Design the gear that passes a servo motor's torque to the hollow input sleeve of a robot's waist reducer. Its mate is a hardened 24-tooth spur pinion of module 1.5 and 20° pressure angle, with teeth cut 0.09 mm thin, whose axis lies 84 mm away and whose teeth reach from 2 mm above the sleeve's flange face to 16 mm below it. Measured down from that face, the sleeve has a 52 mm spigot 7 mm long and six M5 threads on a 72 mm circle. A bearing of 52 mm outside diameter, 7 mm wide, sits directly below the spigot and must be held by the gear. The base's floor is 20 mm below the flange face. The gear runs in grease at up to 814 rpm and carries 37 N m at peak. Play at the teeth shows at the robot's tool, so it must stay below 0.2 mm. Yearly need: 300.

A centre distance of 84 mm with a 24-tooth pinion fixes 88 teeth, 135 mm over the tips. The peak tooth force is 37 N m / 0.066 m = 560 N. On a 14 mm face that is about 60 MPa at the root, so wear governs and the steel is case hardened.

The 14 mm width also suits the bore. One straight 52 mm hole takes the sleeve's spigot in its upper half and the bearing in its lower half, so both share one ground surface and run true to each other. Six M5 heads sink 5.5 mm into the underside, clear of the floor.

The blank is turned, drilled and hobbed, then hardened; only bore and seating face are ground. Because the teeth keep their hardening distortion, I cut them 0.09 mm thin. With the same on the pinion, the play is 0.18 mm.

The model, in CadQuery:

```python
"""Centre wheel. Z points up from the base's underside; the sleeve's flange face lies at z = 199."""

import math
import cadquery as cq

LEAD_IN = 0.5  # chamfer of bores and spigots


def polar(radius, angle):
    return radius * math.cos(math.radians(angle)), radius * math.sin(math.radians(angle))


MODULE = 1.5
WHEEL_TEETH = 88
BACKLASH = 0.09  # the teeth run as hardened, for want of a gear grinder
WHEEL_Z = (185, 199)
WHEEL_SEAT_D = 52
WHEEL_HOLES_PCD = 72
WHEEL_HOLES_D = 5.5
WHEEL_SEATS_D = 10
WHEEL_SEATS_DEPTH = 5.5


def spur_outline(workplane, teeth, backlash=BACKLASH):
    """Involute teeth of 20 degrees; one points along +X."""
    pitch = MODULE * teeth / 2
    base, root, tip = pitch * math.cos(math.radians(20)), pitch - 1.25 * MODULE, pitch + MODULE

    def involute(r):
        return math.tan(math.acos(base / r)) - math.acos(base / r)

    def half(r):
        return math.degrees((math.pi * MODULE / 2 - backlash) / (2 * pitch) + involute(pitch) - involute(r))

    sketch = workplane.moveTo(*polar(root, -half(root)))
    for a in (k * 360 / teeth for k in range(teeth)):
        sketch = (
            sketch
            .threePointArc(polar(pitch, a - half(pitch)), polar(tip, a - half(tip)))
            .threePointArc(polar(tip, a), polar(tip, a + half(tip)))
            .threePointArc(polar(pitch, a + half(pitch)), polar(root, a + half(root)))
            .threePointArc(polar(root, a + 180 / teeth), polar(root, a + 360 / teeth - half(root)))
        )
    return sketch.close()


wheel = spur_outline(cq.Workplane("XY", origin=(0, 0, WHEEL_Z[0])), WHEEL_TEETH).extrude(WHEEL_Z[1] - WHEEL_Z[0])

# Bore with its lead-in, then the screw holes with their seats, all from the underside
wheel = (
    wheel
    .faces("<Z").workplane(origin=(0, 0, WHEEL_Z[0]))
    .cskHole(WHEEL_SEAT_D, WHEEL_SEAT_D + 2 * LEAD_IN, 90)
    .faces("<Z").workplane(origin=(0, 0, WHEEL_Z[0]))
    .polarArray(WHEEL_HOLES_PCD / 2, 30, 360, 6)
    .cboreHole(WHEEL_HOLES_D, WHEEL_SEATS_D, WHEEL_SEATS_DEPTH)
)

result = wheel
```
